We need the short end wall that carries the anode terminal of an electrophoresis tank.

The wall stands on the tank floor and closes the 26 mm between a long wall's inner face and a return wall. Both rise 43 mm above the floor. The terminal is a bought plug in an insulating shroud, 8 mm in diameter and 22 long, with a 10 mm collar that stays outside. Its axis lies 6 mm from the long wall's inner face and 36 mm above the floor, in line with a block behind the wall in which its back is potted.

Pushing the lead on takes up to 15 N, inward. TBE buffer stands 19 mm deep in use, and about 38 mm after a leak from the tank above. It must not get out round the terminal, which carries up to 600 V. Temperature is 4 to 50 °C. Yearly need: 300.

This wall must close a corner of the tank and let one terminal through without a leak. I rout it from 5 mm clear cast acrylic, 26 x 43 mm, so that it fills the gap and ends level with its neighbours. It is solvent-cemented to them and to the floor.

The terminal's hole is 8.1 mm, which leaves 0.05 mm all round the shroud for a film of silicone. Its lower edge is 32 mm above the floor, 13 mm clear of the normal buffer. A leak would reach it, so the silicone is needed.

Only 1.95 mm of acrylic is left between the hole and the wall's edge, but that edge is cemented against the long wall. Above the hole 2.95 mm remains. The collar overlaps the hole by 0.95 mm and takes the push of the lead: 15 N on 27 mm² is about 0.6 MPa.

CAD program (FreeCAD, mm):

```python
"""Terminal wall, lying on its outer face. Origin in the middle of that face; +y is up in the tank, and -x points to the long wall."""

import FreeCAD as App
import Part
from FreeCAD import Vector

BASE_W = 130
WALL_T, WALL_H, SHORT_L = 5, 43, 26
RECESS_Y = BASE_W / 2 - WALL_T - SHORT_L
JACK_Y, JACK_DROP, JACK_HOLE = 54, 7, 8.1  # the terminal's axis from the middle of the tank's width and from the wall's top, and its hole
length = SHORT_L
width = WALL_H
thickness = WALL_T
holes = [(RECESS_Y + SHORT_L / 2 - JACK_Y, WALL_H / 2 - JACK_DROP, JACK_HOLE)]

p = Part.makeBox(length, width, thickness, Vector(-length / 2, -width / 2, 0))
for x, y, d in holes:
    p = p.cut(Part.makeCylinder(d / 2, thickness + 2, Vector(x, y, -1)))

result = p
Part.show(result)
```
